Job: carry a brake disc on a motor shaft and pass up to 52 Nm, while the disc slides lengthways.

Measure forward from the shaft's collar, Ø52, against which your part rests. Its seat is Ø47.04, with a key 8 mm wide standing 3 mm proud, from 1.5 to 19.5 mm. The disc lies from 6.95 to 8.95 mm. It has 20 straight-flanked tooth spaces, Ø61.3 to Ø67.3, flanks leaning 30°. The front bearing begins at 28 mm, and from 26 mm on a fixed ring leaves only Ø72 free.

The shaft goes in from behind, your part's front end first. The bearing starts to grip it with 18.5 mm of travel left; by then the disc must be engaged, as the shaft can't be turned easily afterwards. Until then the disc may hang 1.1 mm off centre. 5,000 a year.

An outside spline, a keyway and a tapered end are costly to cut but come free in a pressing die, so the hub is sintered steel. Only the bore is ground, to Ø47, which gives a 0.04 mm press fit.

The length follows from assembly. To be through the disc before the bearing grips, the front end must reach 8.95 + 18.5 = 27.45 mm from the collar. The hub is 27.5 long, which still leaves 0.5 mm to the bearing.

The teeth run from Ø61 to Ø67, 0.15 mm clear of the disc all round. Over the first 2 mm they taper in height and width, to 1.2 mm smaller at the tip. With the clearance, that picks up a disc 1.35 mm off centre. The taper ends 0.2 mm below the full teeth, in a flat that spares the punch a sharp edge. There the disc can still be 0.35 mm off centre, while the full teeth allow 0.15 mm, so it can catch on the flat. That comes with 25.5 - 6.95 = 18.55 mm of travel left, and the bearing grips at 18.5. As drawn, the full teeth are then at most 0.05 mm into the disc, which is less than the parts' scatter and too little to feel, so the disc isn't surely engaged in time: the need is missed. The taper must be shortened to the first 1 mm, at 45° (HUB_NOSE = 1). The full teeth then meet the disc with 26.5 - 6.95 = 19.55 mm left, 1.05 mm before the bearing grips. There the shaft must be turned to and fro under a light push until the full teeth are felt to drop into the disc, and only then pressed home.

One tooth stands over the keyway, where the wall is thinnest. Without help from the press fit, the key's side would see about 52,000 / 23.5 / 30 = 74 MPa. A chamfer in the rear of the bore leads the shaft in.

The model, in CadQuery:

```python
"""Brake hub. Z runs backward from its front end, at 0, to the shaft's collar, at 27.5; the keyway is toward +Y."""

from math import atan2, cos, degrees, hypot, radians, sin, tan
import cadquery as cq

LEAD_IN = 0.5
KEY_W = 8
KEY_H = 7
KEY_SUNK = 4
KEY_ANGLE = 90
HUB_SEAT_D = 47
SPLINE_TEETH = 20
SPLINE_D = 64
SPLINE_DEPTH = 3
SPLINE_FLANK = 30
BRAKE_HUB_L = 27.5
HUB_NOSE, HUB_TAPER, PUNCH_LAND = 2, 1, 0.2


def polar(r, angle):
    return r * cos(radians(angle)), r * sin(radians(angle))


def turn(point, angle):
    return polar(hypot(*point), degrees(atan2(point[1], point[0])) + angle)


def spline_points(grow=0):
    """Corners of the straight-flanked spline, grown all round by grow."""
    half = SPLINE_D * sin(radians(90 / SPLINE_TEETH)) / 2 + grow / cos(radians(SPLINE_FLANK))
    lean = tan(radians(SPLINE_FLANK))
    side = [(SPLINE_D / 2 + h, half - h * lean) for h in (grow - SPLINE_DEPTH / 2, grow + SPLINE_DEPTH / 2)]
    tooth = [(r, -w) for r, w in side] + side[::-1]
    return [turn(p, KEY_ANGLE + k * 360 / SPLINE_TEETH) for k in range(SPLINE_TEETH) for p in tooth]


def spline(grow=0):
    points = spline_points(grow)
    return cq.Sketch().polygon(points + points[:1]).vertices().fillet(0.5).reset()


nose = (
    cq.Workplane("XY")
    .placeSketch(
        spline(-HUB_TAPER - PUNCH_LAND),
        spline(-PUNCH_LAND).moved(cq.Location(cq.Vector(0, 0, HUB_NOSE))),
    )
    .loft(ruled=True)
)
teeth = (
    cq.Workplane("XY", origin=(0, 0, HUB_NOSE))
    .placeSketch(spline())
    .extrude(BRAKE_HUB_L - HUB_NOSE)
)

bore = cq.Workplane("XY").circle(HUB_SEAT_D / 2).extrude(BRAKE_HUB_L)
keyway = (
    cq.Workplane("XY", origin=(0, HUB_SEAT_D / 2, 0))
    .rect(KEY_W + 0.05, 2 * (KEY_H - KEY_SUNK + 0.3))
    .extrude(BRAKE_HUB_L)
    .edges("|Z")
    .fillet(0.3)
)

mouth = HUB_SEAT_D / 2 + LEAD_IN
lead_in = (
    cq.Workplane("XZ")
    .polyline([
        (0, BRAKE_HUB_L - LEAD_IN),
        (mouth - LEAD_IN, BRAKE_HUB_L - LEAD_IN),
        (mouth, BRAKE_HUB_L),
        (0, BRAKE_HUB_L),
    ])
    .close()
    .revolve(360, (0, 0, 0), (0, 1, 0))
)

result = nose.union(teeth).cut(bore.union(keyway)).cut(lead_in)
```
